This wheel drives a 500 wide rubber track, in mud and grit. Peak torque is 8,900 N m, both ways, at 84 rpm at most.

Datum is the wheel's axis and middle plane. The belt's inner face runs at radius 366 and its cord at 380. It has 21 cogs to a turn, each 21 high, 44 wide at the root and 38 at the tip. Two lanes, 32 wide at the root, cut through the cogs 150 to each side of the middle. The belt wraps about 106° under way.

A reducer's flange of 298 and a bearing bell of 296 clamp the wheel from both sides, on faces 16 apart about the middle, with a 230 spigot and twelve M16 on 270. Frames stand 270 to each side. A fixed scraper, 140 wide, reaches in at the middle to 231 from the axis. 240 a year.

Grit wears the teeth and the shape is hollow, so I choose ductile iron, sand-cast, with walls of about 7. Two dishes stand back to back on one 16 mm foot. The groove between them is 290 wide where the scraper ends, so mud has a way out, and seven windows in each dish let out the rest.

The pull is 8,900 / 0.38 = 23.4 kN. The wrap holds six of the 21 teeth on each dish, so a tooth carries about 2 kN if they share evenly. Each tooth has a broad part that fills the gap between two cogs but for about 5 mm, so the belt hardly shifts when the drive reverses. The teeth are cored from behind to keep the wall even.

The belt lies on two smooth treads of 28, which run in its lanes with 2 mm to each side. Treads and teeth stay as cast. Only the foot's faces, the 230 pilot and the screw holes are machined. Overall width is 476, which leaves 32 to each frame.

CAD program (FreeCAD, mm):

```python
"""Sprocket."""

import math
import FreeCAD as App
import Part
from FreeCAD import Vector

TEETH = 21
BELT_R = 366
DISH_H, ROOT_R, RIM_R, RIM_W, RIM_RINGS = 238, 310, 258, 70, (276, 294)
TOOTH_TIP, TOOTH_ROOT = 30, 48
DRIVE_TOOTH, TOOTH_STEP = (52, 70), 18  # behind its face a sprocket's tooth fills the gap between two cogs but for 5
WHEEL_WALL, FOOT_R, FOOT_T, TREAD_W, TREAD_DRAFT, DISH_BLEND = 7, 162, 16, 28, 0.6, 4
CLAMP_HOLE = 5.5  # screws hold a wheel through its ledges
WINDOWS, WINDOW, LEDGE_R, LEDGE_Z = 7, (80, 26), (202, 250), 152
SPROCKET_PILOT, SPROCKET_PCD, SPROCKET_BOLTS = 230, 270, 12
CLEAR = {3: 3.4, 4: 4.5, 5: 5.5, 6: 6.6, 8: 9, 10: 11, 12: 13.5, 16: 17.5}

ORIGIN, X_AXIS, Z_AXIS = Vector(0, 0, 0), Vector(1, 0, 0), Vector(0, 0, 1)


def polar(centre, r, angle):
    return centre[0] + r * math.cos(math.radians(angle)), centre[1] + r * math.sin(math.radians(angle))


def mirrored_y(half):
    """A closed outline from its upper half."""
    return [*[(u, -v) for u, v in half], *reversed(half)]


def outline(points):
    """A closed wire in XY, from (u, v), (u, v, chamfer) or (u, v, radius, True)."""
    corners = []
    for before, p, after in zip((points[-1], *points), points, (*points[1:], points[0])):
        here = Vector(p[0], p[1], 0)
        if len(p) == 2:
            corners.append([here])
            continue
        a = (Vector(before[0], before[1], 0) - here).normalize()
        b = (Vector(after[0], after[1], 0) - here).normalize()
        size = p[2]
        if len(p) == 3:
            corners.append([here + a * size, here + b * size])
        else:
            half_angle = a.getAngle(b) / 2
            reach = size / math.tan(half_angle)
            middle = here + (a + b).normalize() * (size / math.sin(half_angle) - size)
            corners.append([here + a * reach, middle, here + b * reach])
    edges = []
    for corner, following in zip(corners, corners[1:] + corners[:1]):
        if len(corner) == 2:
            edges.append(Part.LineSegment(*corner).toShape())
        elif len(corner) == 3:
            edges.append(Part.Arc(*corner).toShape())
        edges.append(Part.LineSegment(corner[-1], following[0]).toShape())
    return Part.Wire(edges)


def around(shape, count):
    """Copies of a shape, evenly spaced about Z."""
    return [shape.rotated(ORIGIN, Z_AXIS, 360 * k / count) for k in range(count)]


TREAD_Z = DISH_H - RIM_W - 4
CLAMP_HOLES = [polar((0, 0), sum(LEDGE_R) / 2 + 2, 360 * (k + 0.5) / WINDOWS) for k in range(WINDOWS)]
TOOTH, WIDE_TOOTH = (TOOTH_TIP, TOOTH_ROOT, DISH_H), (*DRIVE_TOOTH, DISH_H - TOOTH_STEP)


def dish_back():
    """A dish's back, from the wheel's waist out to the edge of its tread."""
    lip, web, under = DISH_H - WHEEL_WALL - 1, TREAD_Z - WHEEL_WALL, LEDGE_Z - WHEEL_WALL
    return [(FOOT_R + WHEEL_WALL, 0), (LEDGE_R[0] + WHEEL_WALL - 1, under, DISH_BLEND), (LEDGE_R[1] + WHEEL_WALL, under),
            (RIM_R + WHEEL_WALL + 3, lip, DISH_BLEND), (ROOT_R - WHEEL_WALL, lip, DISH_BLEND), (ROOT_R - WHEEL_WALL + 2, web),
            (BELT_R - WHEEL_WALL, web, DISH_BLEND), (BELT_R - WHEEL_WALL, TREAD_Z - TREAD_W), (BELT_R, TREAD_Z - TREAD_W), (BELT_R - TREAD_DRAFT, TREAD_Z)]


def dish_section(pilot, ring_flat=1.5):
    """A wheel's half section with its inside corners filled: by a radius at the foot, where the load is, and by flats elsewhere."""
    face = FOOT_T / 2
    rings = [p for r in reversed(RIM_RINGS) for p in ((r + 3, DISH_H), (r, DISH_H - 3, ring_flat), (r - 3, DISH_H))]
    bore = [(pilot / 2, face, 1), (pilot / 2, 0)]
    half = outline([*bore, *dish_back(), (ROOT_R + 2, TREAD_Z, DISH_BLEND), (ROOT_R, DISH_H), *rings, (RIM_R + 4, DISH_H),
                    (LEDGE_R[1], LEDGE_Z, DISH_BLEND), (LEDGE_R[0], LEDGE_Z), (FOOT_R, face, DISH_BLEND, True)])
    return Part.Face(half).rotated(ORIGIN, X_AXIS, 90)


def drafted(half, inset):
    """A tooth's half outline with all its sides moved in."""
    (u0, v0), (u1, v1) = half
    slope = (v1 - v0) / (u1 - u0)
    side = inset * math.hypot(1, slope)
    return [(u0 + inset, v0 + slope * inset - side), (u1 - inset, v1 - slope * inset - side)]


def tapered(half, z, height, radius=0, taper=1.5):
    """A block that narrows upwards from a tooth's half outline."""
    wires = []
    for rise in (0, height):
        inset = rise * math.tan(math.radians(taper))
        points = mirrored_y(drafted(half, inset))
        if radius:
            points = [(u, v, radius - inset, True) for u, v in points]
        wires.append(outline(points).translated(Vector(0, 0, z + rise)))
    return Part.makeLoft(wires, True, True)


def teeth(tip, root, top):
    half = [(ROOT_R - 6, root / 2 + 2), (BELT_R - 1.5, tip / 2 + 2)]
    return around(tapered(half, TREAD_Z, top - TREAD_Z), TEETH)


def tooth_cores(tip, root, top):
    # the teeth are cored from behind
    half = [(ROOT_R - 2 * WHEEL_WALL - 4, root / 2 - WHEEL_WALL + 4), (BELT_R - WHEEL_WALL - 1, tip / 2 - WHEEL_WALL + 3)]
    return around(tapered(half, TREAD_Z - WHEEL_WALL - 6, top - TREAD_Z + 4, 4), TEETH)


def windows():
    # they let the mud out
    length, width = WINDOW
    x, y = sum(LEDGE_R) / 2 + 2, (length - width) / 2
    wires = []
    for depth in (0, WHEEL_WALL):
        r, z = width / 2 - depth * math.tan(math.radians(3)), LEDGE_Z - depth
        wires.append(Part.Wire([
            Part.LineSegment(Vector(x + r, -y, z), Vector(x + r, y, z)).toShape(),
            Part.Arc(Vector(x + r, y, z), Vector(x, y + r, z), Vector(x - r, y, z)).toShape(),
            Part.LineSegment(Vector(x - r, y, z), Vector(x - r, -y, z)).toShape(),
            Part.Arc(Vector(x - r, -y, z), Vector(x, -y - r, z), Vector(x + r, -y, z)).toShape(),
        ]))
    return around(Part.makeLoft(wires, True, True), WINDOWS)


pilot = SPROCKET_PILOT
pcd = SPROCKET_PCD
bolts = SPROCKET_BOLTS
bolt = 16

drum = dish_section(pilot).revolve(ORIGIN, Z_AXIS, 360)
drum = drum.fuse(teeth(*TOOTH)).removeSplitter()
drum = drum.fuse(teeth(*WIDE_TOOTH)).removeSplitter()
drum = drum.cut(tooth_cores(*WIDE_TOOTH))
drum = drum.cut(tooth_cores(*TOOTH))
drum = drum.cut(windows())
drum = drum.cut([Part.makeCylinder(CLAMP_HOLE / 2, WHEEL_WALL, Vector(x, y, LEDGE_Z - WHEEL_WALL)) for x, y in CLAMP_HOLES])
drum = drum.removeSplitter()
drum = drum.fuse(drum.mirror(ORIGIN, Z_AXIS))
bolt_holes = [polar((0, 0), pcd / 2, (360 * k + 180) / bolts) for k in range(bolts)]
drum = drum.cut([Part.makeCylinder(CLEAR[bolt] / 2, FOOT_T, Vector(x, y, -FOOT_T / 2)) for x, y in bolt_holes])

result = drum
Part.show(result)
```
